This is the body of a 1 kW servo motor: it joins two end plates 100 mm apart, holds the stator core and sheds about 50 W of winding heat into 40 °C air. From its front face, the core (116.1 mm diameter, 48 mm long) starts at 20 mm and reacts 10 N m, even at 95 °C. Each end plate brings a 116.99 mm spigot, 6 mm long with an O-ring, and four M5 screws that enter up to 13.5 mm, on a 136 mm circle at 59.5° from horizontal and every 90°, anticlockwise from the right as seen from the rear. M8 mounting bolts with 13 mm heads lie at 45° on a 145 mm circle. On top, a 42 mm square block centred at 79 mm takes four M3 screws (24 mm across, 12 mm along), an M4 earth screw at 73.5 mm and a 12 mm lead hole at 86.5 mm. Stay within the 130 mm square end plates; 20,000 a year, longer versions later.

Everything outside runs straight along the axis, so I extrude the section in 6063-T6 and saw it. A longer version then needs only a longer cut.

The section is 129 mm across, with corners notched 64 mm from the axis; an M8 head clears that by 2 mm. Fins 1.8 mm thick carry off the heat. Their grooves stay outside a 62 mm radius, which keeps 4 mm of wall over the core seat. Over each M5 hole they are only 2 mm deep, so the thread keeps its metal. The top has a plain 43 mm strip for the block.

The bore has a 117 mm register at each end and a 116 mm seat, 0.1 mm tight on the core, behind a 115 mm shoulder. Heat loosens that grip, so a recess 14 mm wide holds epoxy: 5,100 mm² at 2 MPa bears 10 kN against 172 N from the torque. The M3 holes are blind and cannot leak; the lead and earth holes go through, under the block.

The model, in build123d:

```python
"""Housing. Its front face is z = 0, z points to the rear and y is up. A size that ends in _AT is measured from the motor's mounting face, FLANGE_T ahead of the front face."""

from math import cos, radians, sin, sqrt, tan
from build123d import *

DRAFT = 1
LEAD_IN = 0.5
PITCH = {3: 0.5, 4: 0.7, 5: 0.8, 6: 1.0}
FLANGE_T = 14
TIE_PCD = 136
TIE_ANGLE = 59.5
REGISTER_D, REGISTER_H = 117, 6.5
HOUSING_L, HOUSING_W, ARM_W, NOTCH_W = 100, 129, 84, 128
FIN_T, FIN_ROOT_D, FIN_TIP_R, FIN_ROOT_R = 1.8, 124, 0.5, 0.8
MIDDLE_LAND, GROOVE_WIDTHS = 6.6, (2.2, 2.2, 2.7, 2.9, 3.2, 3.2, 3.3, 3.3)
GROOVE_DEEPEST = 9
BOSS_GROOVES, BOSS_GROOVE_H, TOP_GROOVES, TOP_STRIP = 2, 2, 4, 43
NOTCH_GROOVES, NOTCH_GROOVE_W, NOTCH_GROOVE_H, NOTCH_PITCH, NOTCH_EDGE = 3, 2, 1, 3.8, 3
SHOULDER_D, TIE_TAP_H, TIE_DRILL_H = 115, 15, 18
TOP = HOUSING_W / 2
SHEET, SHEETS, STACK_AT = 0.5, 96, 34
STACK = SHEET * SHEETS
STACK_MIDDLE = STACK_AT + STACK / 2
STATOR_SEAT_D = 116
BOND_D, BOND_W, BOND_RAMP = 116.3, 14, 1
BLOCK_AT = 93
BLOCK_SCREWS = (24, 12)
BLOCK_TAP_H = 5.5
BLOCK_DRILL_H = 6.3
LEAD_HOLE_D, LEAD_HOLE_AT, EARTH_AT = 12, 100.5, 87.5


def polar(r, angle):
    return r * cos(radians(angle)), r * sin(radians(angle))


def lean(height, draft=DRAFT):
    """How far a drafted wall of that height leans."""
    return height * tan(radians(draft))


def corners(across, along=None):
    along = along or across
    return [(across / 2, along / 2), (-across / 2, along / 2), (-across / 2, -along / 2), (across / 2, -along / 2)]


TIE_HOLES = [polar(TIE_PCD / 2, TIE_ANGLE + 90 * k) for k in range(4)]


def round_corner(before, corner, after):
    """Start, middle and end of the arc that rounds a corner (u, v, radius); a sharp corner (u, v) is its own start and end."""
    at = Vector(corner[:2])
    if len(corner) == 2:
        return [at]
    back, ahead = (Vector(before[:2]) - at).normalized(), (Vector(after[:2]) - at).normalized()
    half, radius = radians(back.get_angle(ahead) / 2), corner[2]
    return [at + back * (radius / tan(half)), at + (back + ahead).normalized() * (radius / sin(half) - radius), at + ahead * (radius / tan(half))]


def outline(points, plane=Plane.XY):
    """A closed sketch through corners (u, v), or (u, v, radius) where they are rounded."""
    bends = [round_corner(points[k - 1], p, points[(k + 1) % len(points)]) for k, p in enumerate(points)]
    edges = []
    for k, bend in enumerate(bends):
        if (bends[k - 1][-1] - bend[0]).length > 1e-6:
            edges.append(Edge.make_line(bends[k - 1][-1], bend[0]))
        if len(bend) == 3:
            edges.append(Edge.make_three_point_arc(*bend))
    with BuildSketch(plane) as sketch:
        add(Face(Wire(edges)))
    return sketch.sketch


def half_section(points):
    """The sketch of a round feature, through corners (radius, z)."""
    return outline(points, Plane.XZ)


def housing_corners():
    """Corners of the extruded section, anticlockwise, each with its radius."""
    edge, grooves = MIDDLE_LAND / 2, []
    for width in GROOVE_WIDTHS:
        grooves.append((edge, edge + width))
        edge += width + FIN_T
    root = NOTCH_W / sqrt(2) - ARM_W / 2
    points = []
    for side in ("left", "top", "right", "bottom"):
        # The underside has the fins of the two sides
        row = [(max(a, TOP_STRIP / 2), b) for a, b in grooves[-TOP_GROOVES:]] if side == "top" else grooves
        half = {}
        for way in (-1, 1):
            half[way] = []
            for k, (a, b) in enumerate(row):
                floor = max(sqrt((FIN_ROOT_D / 2) ** 2 - a ** 2), TOP - GROOVE_DEEPEST)
                if way < 0 and k >= len(row) - BOSS_GROOVES:
                    floor = TOP - BOSS_GROOVE_H
                half[way] += [(TOP, a, FIN_TIP_R), (floor, a, FIN_ROOT_R), (floor, b, FIN_ROOT_R), (TOP, b, FIN_TIP_R)]
            half[way].append((TOP, ARM_W / 2, 1))
            for k in range(NOTCH_GROOVES):
                a = TOP - NOTCH_EDGE - k * NOTCH_PITCH + NOTCH_GROOVE_W / 2
                b, floor = a - NOTCH_GROOVE_W, ARM_W / 2 - NOTCH_GROOVE_H
                half[way] += [(a, ARM_W / 2, 0.4), (a, floor, 0.5), (b, floor, 0.5), (b, ARM_W / 2, 0.4)]
            half[way].append((root, ARM_W / 2, 1))
        points += [(u, -v, r) for u, v, r in reversed(half[-1])] + half[1]
        points = [(v, -u, r) for u, v, r in points]
    return points


def housing_bore():
    """Corners (diameter, z) from the front: a register, the stator's shoulder, its seat with the recess for the epoxy, and the rear register."""
    shoulder, middle, rear = STACK_AT - FLANGE_T, STACK_MIDDLE - FLANGE_T, HOUSING_L - REGISTER_H
    start, end = middle - BOND_W / 2, middle + BOND_W / 2
    return [(REGISTER_D + 2 * LEAD_IN, 0), (REGISTER_D, 2 * LEAD_IN), (REGISTER_D, REGISTER_H), (SHOULDER_D, REGISTER_H), (SHOULDER_D, shoulder),
            (STATOR_SEAT_D, shoulder), (STATOR_SEAT_D, start - BOND_RAMP), (BOND_D, start), (BOND_D, end), (STATOR_SEAT_D, end + BOND_RAMP),
            (STATOR_SEAT_D, rear - LEAD_IN), (REGISTER_D, rear), (REGISTER_D, HOUSING_L - 2 * LEAD_IN), (REGISTER_D + 2 * LEAD_IN, HOUSING_L)]


def tapped_hole(size, tapped, drilled):
    """A blind metric thread that goes down from z = 0, with the rest of its core hole."""
    core = (size - PITCH[size]) / 2
    with BuildPart() as hole:
        revolve(half_section([(0, 0), (size / 2, 0), (size / 2, -tapped), (core, -tapped), (core, -drilled), (0, -drilled - lean(core, 20))]), Axis.Z)
    return hole.part


with BuildPart() as housing:
    extrude(outline(housing_corners()), HOUSING_L)
    revolve(half_section([(0, 0), *[(d / 2, z) for d, z in housing_bore()], (0, HOUSING_L)]), Axis.Z, mode=Mode.SUBTRACT)
    for end in (Plane.XY.rotated((0, 180, 0)), Plane.XY.offset(HOUSING_L)):
        with Locations(*[Location((x, y, end.origin.Z), end.location.orientation) for x, y in TIE_HOLES]):
            add(tapped_hole(5, TIE_TAP_H, TIE_DRILL_H), mode=Mode.SUBTRACT)
    # Under the block: its screws, the earth screw and the way for the leads
    top = Plane((0, TOP, -FLANGE_T), x_dir=(-1, 0, 0), z_dir=(0, 1, 0))
    with Locations(*[top.location * Pos(x, BLOCK_AT + y) for x, y in corners(*BLOCK_SCREWS)]):
        add(tapped_hole(3, BLOCK_TAP_H, BLOCK_DRILL_H), mode=Mode.SUBTRACT)
    with BuildSketch(top):
        with Locations((0, LEAD_HOLE_AT)):
            Circle(LEAD_HOLE_D / 2)
        with Locations((0, EARTH_AT)):
            Circle(4 / 2)
    extrude(amount=-(TOP - STATOR_SEAT_D / 2 + 2), mode=Mode.SUBTRACT)

result = housing.part
```
